Body of a magnetic crawler that carries a waterjet; 100 a year. Datum: x across, y forward, z up from the steel, centred between axles.
- Lids: 162×240 seat, z134; M5 at x±75, y±114, −47, −33, 47, 61. Keep slurry out.
- Axle cases: z60; M5 at x±21, y±61, ±113; 4 mm pins x±12, y±58.
- Wheels: Ø80, |x|38.5–70.5, axles y±87, z40; nuts and end screws within Ø52, to |x|77.5.
- Worm shaft: x0, z78; Ø30×9 bearings from |y|108; caps M4 x±22, z78 and x0, z100; Ø52 gear, y−43 to −33; Ø28.5 worms, |y|75–99, meet Ø53.4 wheels on the axles through the floor.
- Motor bracket: z70; M5 x±38, y2, 15.
- Board: z96; M3 x±36, y−97, −65.
- Handles: Ø9 legs, y±53, z111; M4 set screws from the rim, x±73; 390 N each.
- Side plates: M6 y0, ±87, z77; Ø3 pin y16, z86; rivet head y−114, z88.
- Arm, front: M6 x−70, −36, z88, 100.
- Jack: z59; M5 x57, 69; 1,450 N.
- Tether, front: M8 x40, z100; 1,400 N.
- Socket, rear: M20×1, x−47, z107.5.
- Pipes: DN125 up, lying along x; the smallest rises to z43 at y0.

One body must hold two axles, a worm shaft and a motor in line, and keep slurry out. At 100 a year I sand cast it in A356 and machine only the seats and holes. Walls are 5 mm with 1.5° draft.

The end walls grow to 12.5 mm to take the 9 mm bearings and the cap screws. Pads thicken the side walls to 14 mm where lid screws and handles need depth. The belly lies back 1 mm between the axle seats, so less of it is machined.

Wheel wells of radius 43.5 mm leave 3.5 mm round the wheels. A round sump gives the 52 mm gear 3 mm of room; its underside, at z 44, stays over 5 mm clear of the smallest pipe, whose top lies ahead of the sump.

A 3 × 2 mm rebate inside the lid screws takes a soft gasket while the lids seat on metal. Each handle has one round socket and one level slot, which absorbs error in the bent legs' spacing.

The model, in CadQuery:

```python
"""Housing."""

import math
import cadquery as cq

PITCH = {2.5: 0.45, 3: 0.5, 4: 0.7, 5: 0.8, 6: 1.0, 8: 1.25, 10: 1.5}  # metric coarse
POINT = 140
BODY_L, BODY_W, CORNER_R = 240, 162, 3
BELLY, FLOOR = 60, 66  # underside and inner floor
LID_TOP, LID_T = 144, 10
LID_Z = LID_TOP - LID_T
RIM = LID_Z  # the lids seat on it, metal to metal
REBATE_W = 3
REBATE = 2
WALL, DRAFT, CAST_R = 5, 1.5, 2
OPENING_R = 3.9
PAD_X = 67  # inner face of the pads that take the lid screws and the handles
PADS = [(-120, -107), (-61, -26), (40, 68), (107, 120)]  # from y to y
END_WALL, FRONT_SHELF, REAR_BOSS_TOP = 12.5, 116, 106  # the end walls round the worm shaft's bearings
WELL_X, WELL_R = (33.5, 73), 43.5  # wheel wells
SKIRT_R, SKIRT_Z = 29, 66  # the side walls clear the wheel nuts
SEAT_Y, RECESS = 53, 1  # the belly is machined beyond this y, and lies back between
WINDOW, WINDOW_R = (20, 38), 4  # where worm and wheel meet through the floor
SUMP_W, SUMP_R = 17, 29  # room for the lower spur gear
BOSS_D, CASE_BOSS_TOP = 13, 71
EYE_AT = (40, 100)  # x, z of the tether eye on the front wall
SOCKET_AT, SOCKET_THREAD = (-47, 107.5), 20  # x, z of the GX20 socket, M20 x 1, on the rear wall
SEAMS = (-40, 54)
LID_SCREW_X, LID_SCREW_END, LID_SCREW_SEAM = 75, 114, 7
LID_SCREW_YS = sorted([-LID_SCREW_END, LID_SCREW_END, *(y + s * LID_SCREW_SEAM for y in SEAMS for s in (-1, 1))])
LID_SCREWS = [(s * LID_SCREW_X, y) for y in LID_SCREW_YS for s in (-1, 1)]
LID_THREAD = 13
PLATE_SCREW_Z, PLATE_DOWEL, PLATE_DOWEL_D = 77, (16, 86), 3
RIVET_REAR = (-114, 88)
DIMPLE_D, DIMPLE = 6, 2.5  # room for the rear rivet's inner head
HANDLE_D = 9
HANDLE_Y = 53
HANDLE_Z = 111
HANDLE_IN, HANDLE_SOCKET_D = BODY_W / 2 - PAD_X, HANDLE_D + 0.1
HANDLE_SLOT = (HANDLE_SOCKET_D + 1.6, HANDLE_SOCKET_D)
HANDLE_SCREW_IN = 8
HANDLE_SCREWS = [(s * (BODY_W / 2 - HANDLE_SCREW_IN), t * HANDLE_Y) for s in (-1, 1) for t in (-1, 1)]
WHEEL_D, AXLE_Y = 80, 87
AXLE_Z = WHEEL_D / 2
CASE_BOLTS = [(s * 21, t * 26) for s in (-1, 1) for t in (-1, 1)]
CASE_THREAD = 10
CASE_DOWELS = [(s * 12, -29) for s in (-1, 1)]
CASE_DOWEL_D = 4
PLATE_SCREWS = [(y, PLATE_SCREW_Z) for y in (-AXLE_Y, 0, AXLE_Y)]
JACK_BAR = (50, 113)
JACK_SEAT = BELLY - 1
JACK_BOLT_XS, JACK_PAD_W, JACK_BOSS_W, JACK_BOSS_TOP = (57, 69), 22, 15, 69
WORM_MODULE, WORM_TEETH, WORM_PITCH_D = 1.25, 40, 26
WORM_CENTRES = (WORM_MODULE * WORM_TEETH + WORM_PITCH_D) / 2
WORM_Z = AXLE_Z + WORM_CENTRES
WORM_BEARING = (10, 30, 9)
WORM_CAP_SCREWS = [(0, 22), (-22, 0), (0, -22)]  # down, across
SPUR_FACE = 10
SPUR_Y = -43
MOTOR_Y = -16
BRACKET_Z = 70
BRACKET_LEG = (24, 46)
BRACKET_FOOT = 38
BRACKET_SCREWS = [(s * 38, y) for s in (-1, 1) for y in (18, 31)]
BRACKET_PAD, BRACKET_PAD_AT = (BRACKET_LEG[1] - BRACKET_LEG[0] + 4, BRACKET_FOOT), (sum(BRACKET_LEG) / 2, MOTOR_Y + BRACKET_FOOT / 2 + 2)
GUARD_Z = 96
BOARD_Y = -81
BOARD_HOLES = [(s * 36, t * 16) for s in (-1, 1) for t in (-1, 1)]
GUARD_THREAD = 6
ROD_Z = 130
FEED_X = -64
FOOT_SCREWS = [(x, z) for x in (-6, 28) for z in (-30, -42)]


def frame(origin, z_dir, x_dir):
    return cq.Plane(origin=origin, xDir=x_dir, normal=z_dir)


UP, DOWN = (0, 0, 1), (0, 0, -1)


def level(z):
    return frame((0, 0, z), UP, (1, 0, 0))


def point(d, angle=POINT):
    """How far a drill's point runs ahead of its full diameter."""
    return d / 2 / math.tan(math.radians(angle / 2))


def drill(body, plane, places, d, depth, blind=False):
    """A hole down from each of the places on the plane."""
    holes = body.copyWorkplane(cq.Workplane(plane)).pushPoints(places)
    if not blind:
        return holes.hole(d, depth)
    profile = [(0, 0), (d / 2, 0), (d / 2, -depth), (0, -depth - point(d))]
    bit = cq.Workplane("XZ").polyline(profile).close().revolve(360, (0, 0), (0, 1)).val()
    return holes.cutEach(lambda place: bit.moved(place), True)


def tap(body, plane, places, d, depth):
    """A blind thread, drilled three pitches deeper."""
    body = drill(body, plane, places, d, depth)
    return drill(body, plane, places, d - PITCH[d], depth + 3 * PITCH[d], blind=True)


def drafted(size, at, high, radius=3):
    """A cast pad: its top has this size, and it widens downward by the draft."""
    spread = high * math.tan(math.radians(DRAFT))
    foot = cq.Sketch().rect(size[0] + 2 * spread, size[1] + 2 * spread).vertices().fillet(radius + spread)
    pad = cq.Workplane("XY").placeSketch(foot).extrude(high, taper=DRAFT)
    return pad.translate((at[0], at[1], at[2] - high))


def rim_opening(z, inset=0):
    """The outline of the opening at height z, drawn in all round by inset."""
    pad_x, wall_x, end_y = PAD_X - inset, BODY_W / 2 - WALL - inset, BODY_L / 2 - WALL - inset
    inner, outer = OPENING_R - inset, OPENING_R + inset  # corners of the opening, corners of the pads
    right = [(pad_x, -end_y, inner)]
    for (_, y0), (y1, _) in zip(PADS, PADS[1:]):
        right += [
            (pad_x, y0 + inset, outer),
            (wall_x, y0 + inset, inner),
            (wall_x, y1 - inset, inner),
            (pad_x, y1 - inset, outer),
        ]
    right.append((pad_x, end_y, inner))
    corners = right + [(-x, y, r) for x, y, r in reversed(right)]

    def toward(corner, other):
        """Where the corner's arc meets the side that leads to the other corner."""
        x, y, r = corner
        dx, dy = other[0] - x, other[1] - y
        length = math.hypot(dx, dy)
        return x + dx * r / length, y + dy * r / length

    outline = cq.Workplane("XY", origin=(0, 0, z)).moveTo(*toward(corners[-1], corners[0]))
    for i, corner in enumerate(corners):
        outline = outline.lineTo(*toward(corner, corners[i - 1]))
        outline = outline.tangentArcPoint(toward(corner, corners[(i + 1) % len(corners)]), relative=False)
    return outline.close()


def drum(centre, along, radius, width, widest):
    """A cast drum about a level axis; its flat sides have draft, and it is as wide as given at the height widest."""
    lean = math.tan(math.radians(DRAFT)) * (1 if widest > 0 else -1)
    low, high = (width / 2 + (z - widest) * lean for z in (-radius - 1, radius + 1))
    lengthwise, across = ("XZ", "YZ") if along == "X" else ("YZ", "XZ")
    return (
        cq.Workplane(lengthwise, origin=centre)
        .polyline([(-low, -radius - 1), (low, -radius - 1), (high, radius + 1), (-high, radius + 1)])
        .close()
        .extrude(radius + 1, both=True)
        .intersect(cq.Workplane(across, origin=centre).circle(radius).extrude(width, both=True))
    )


def housing_room():
    """The cast hollow of the housing."""
    hump_x, far = WELL_X[0] - WALL, BODY_W
    inset = (RIM - FLOOR) * math.tan(math.radians(DRAFT))
    hollow = cq.Solid.makeLoft([rim_opening(FLOOR, inset).val(), rim_opening(RIM).val()], True)
    room = cq.Workplane(obj=hollow).faces("<Z").edges().fillet(CAST_R)
    for s in (-1, 1):
        for t in (-1, 1):
            room = room.cut(drum((s * (hump_x + far / 2), t * AXLE_Y, AXLE_Z), "X", WELL_R + WALL, far, -0.01))
        room = room.cut(drafted(BRACKET_PAD, (s * BRACKET_PAD_AT[0], BRACKET_PAD_AT[1], BRACKET_Z), 10))
    room = room.cut(drafted((far, 2 * END_WALL), (0, BODY_L / 2, FRONT_SHELF), FRONT_SHELF - BELLY))
    room = room.cut(drafted((2 * WELL_X[0] - 3, 2 * END_WALL), (0, -BODY_L / 2, REAR_BOSS_TOP), REAR_BOSS_TOP - BELLY))
    room = room.cut(drafted((BODY_W / 2 - BRACKET_SCREWS[-1][0], JACK_BOSS_W), ((BODY_W / 2 + BRACKET_SCREWS[-1][0]) / 2, 0, JACK_BOSS_TOP), 10))
    for x, y in BOARD_HOLES:
        room = room.cut(drafted((BOSS_D, BOSS_D), (x, BOARD_Y + y, GUARD_Z), GUARD_Z - BELLY, 5))
    for x, y in CASE_BOLTS:
        if y < 0:
            for t in (-1, 1):
                room = room.cut(drafted((BOSS_D + 8, BOSS_D), (x + math.copysign(4, x), t * (AXLE_Y + y), CASE_BOSS_TOP), 10, 5))
    return room.union(drum((0, SPUR_Y + SPUR_FACE / 2, WORM_Z), "Y", SUMP_R, SUMP_W, 0.01))


def housing_sump():
    """The bulge under the lower spur gear; it clears pipes from DN125 up."""
    return drum((0, SPUR_Y + SPUR_FACE / 2, WORM_Z), "Y", SUMP_R + WALL, SUMP_W + 2 * WALL, 0.01)


def jack_pad():
    """The seat of the jack's bar under the belly; it widens upward by the draft."""
    size = (BODY_W / 2 - JACK_BAR[0], JACK_PAD_W)
    pad = drafted(size, ((BODY_W / 2 + JACK_BAR[0]) / 2, 0, -JACK_SEAT), BELLY + RECESS - JACK_SEAT, 2).mirror("XY")
    return pad.intersect(cq.Workplane("XY").box(BODY_W, BODY_L, 2 * RIM))  # flush with the side wall


def housing_wells():
    """What the wheels and their nuts take from the housing's underside."""
    wells = cq.Workplane("XY")
    for s in (-1, 1):
        for t in (-1, 1):
            wells = wells.add(drum((s * sum(WELL_X) / 2, t * AXLE_Y, AXLE_Z), "X", WELL_R, WELL_X[1] - WELL_X[0] + 1, -0.01))
            start = (s * (WELL_X[1] - WALL), t * AXLE_Y, AXLE_Z)
            wells = wells.add(cq.Workplane("YZ", origin=start).circle(SKIRT_R).extrude(s * 4 * WALL))
            wells = wells.add(
                cq.Workplane("YZ", origin=start)
                .center(t * WELL_R / 2, 0)
                .rect(WELL_R, 2 * (SKIRT_Z - AXLE_Z))
                .extrude(s * 4 * WALL)
            )
    return wells.combine()


housing = (
    cq.Workplane("XY", origin=(0, 0, BELLY))
    .box(BODY_W, BODY_L, RIM - BELLY, centered=(True, True, False))
    .edges("|Z")
    .fillet(CORNER_R)
    .cut(cq.Workplane("XY", origin=(0, 0, BELLY)).box(2 * BODY_W, 2 * SEAT_Y, 2 * RECESS))
    .union(housing_sump())
    .union(jack_pad())
    .cut(housing_room())
    .cut(housing_wells())
)

# from above: the gasket's rebate, lid screws, board posts and handle screws
housing = housing.cut(rim_opening(RIM, -REBATE_W).extrude(-REBATE))
housing = tap(housing, level(RIM), LID_SCREWS, 5, LID_THREAD)
housing = tap(housing, level(GUARD_Z), [(x, BOARD_Y + y) for x, y in BOARD_HOLES], 3, GUARD_THREAD)
housing = drill(housing, level(RIM), HANDLE_SCREWS, 4, RIM - HANDLE_Z)

# from below: windows, bolts and dowels of the axle cases, and the screws of motor bracket and jack
for t in (-1, 1):
    housing = housing.cut(
        cq.Workplane("XY", origin=(0, t * AXLE_Y, BELLY))
        .box(*WINDOW, FLOOR - BELLY, centered=(True, True, False))
        .edges("|Z")
        .fillet(WINDOW_R)
    )
belly = frame((0, 0, BELLY), DOWN, (1, 0, 0))
housing = tap(housing, belly, [(x, t * (AXLE_Y + y)) for x, y in CASE_BOLTS if y > 0 for t in (-1, 1)], 5, CASE_THREAD)
housing = drill(housing, belly, [(x, t * (AXLE_Y + y)) for x, y in CASE_BOLTS if y < 0 for t in (-1, 1)], 5, CASE_BOSS_TOP - BELLY)
housing = drill(housing, belly, [(x, t * (AXLE_Y + y)) for x, y in CASE_DOWELS for t in (-1, 1)], CASE_DOWEL_D, FLOOR - BELLY)
housing = drill(housing, level(BRACKET_Z), [(x, MOTOR_Y + y) for x, y in BRACKET_SCREWS], 5, BRACKET_Z - BELLY)
housing = drill(housing, level(JACK_BOSS_TOP), [(x, 0) for x in JACK_BOLT_XS], 5, JACK_BOSS_TOP - JACK_SEAT)

# from the ends: bearing seats, cap screws, slide bracket, tether eye and socket
for s in (-1, 1):
    end = frame((0, s * BODY_L / 2, WORM_Z), (0, s, 0), DOWN)
    housing = (
        housing.copyWorkplane(cq.Workplane(end))
        .pushPoints([(0, 0)])
        .cskHole(WORM_BEARING[1], WORM_BEARING[1] + 1, 90, END_WALL + 2)
    )
    housing = drill(housing, end, WORM_CAP_SCREWS, 4, END_WALL + 2)
front = frame((0, BODY_L / 2, 0), (0, 1, 0), UP)  # up, across
feet = [(ROD_Z + z, FEED_X + x) for x, z in FOOT_SCREWS]
housing = drill(housing, front, feet, 6, END_WALL + 3)
housing = drill(housing, front, feet, 6 - PITCH[6], END_WALL + 6, blind=True)
housing = drill(housing, front, [(EYE_AT[1], EYE_AT[0])], 8, END_WALL + 2)
rear = frame((0, -BODY_L / 2, 0), (0, -1, 0), (1, 0, 0))
housing = drill(housing, rear, [SOCKET_AT], SOCKET_THREAD, WALL + 2)

# from the sides: handles and side plates
for s in (-1, 1):
    side = frame((s * BODY_W / 2, 0, 0), (s, 0, 0), (0, 1, 0))
    housing = drill(housing, side, [(-HANDLE_Y, s * HANDLE_Z)], HANDLE_SOCKET_D, HANDLE_IN + 2)
    # the socket of the handle's front leg
    housing = housing.cut(
        cq.Workplane(side).pushPoints([(HANDLE_Y, s * HANDLE_Z)]).slot2D(*HANDLE_SLOT).extrude(-(HANDLE_IN + 2))
    )
    housing = drill(housing, side, [(y, s * z) for y, z in PLATE_SCREWS], 6, BODY_W / 2 - WELL_X[1] + 1)
    housing = drill(housing, side, [(PLATE_DOWEL[0], s * PLATE_DOWEL[1])], PLATE_DOWEL_D, WALL + 2)
    housing = drill(housing, side, [(RIVET_REAR[0], s * RIVET_REAR[1])], DIMPLE_D, DIMPLE, blind=True)

result = housing
```
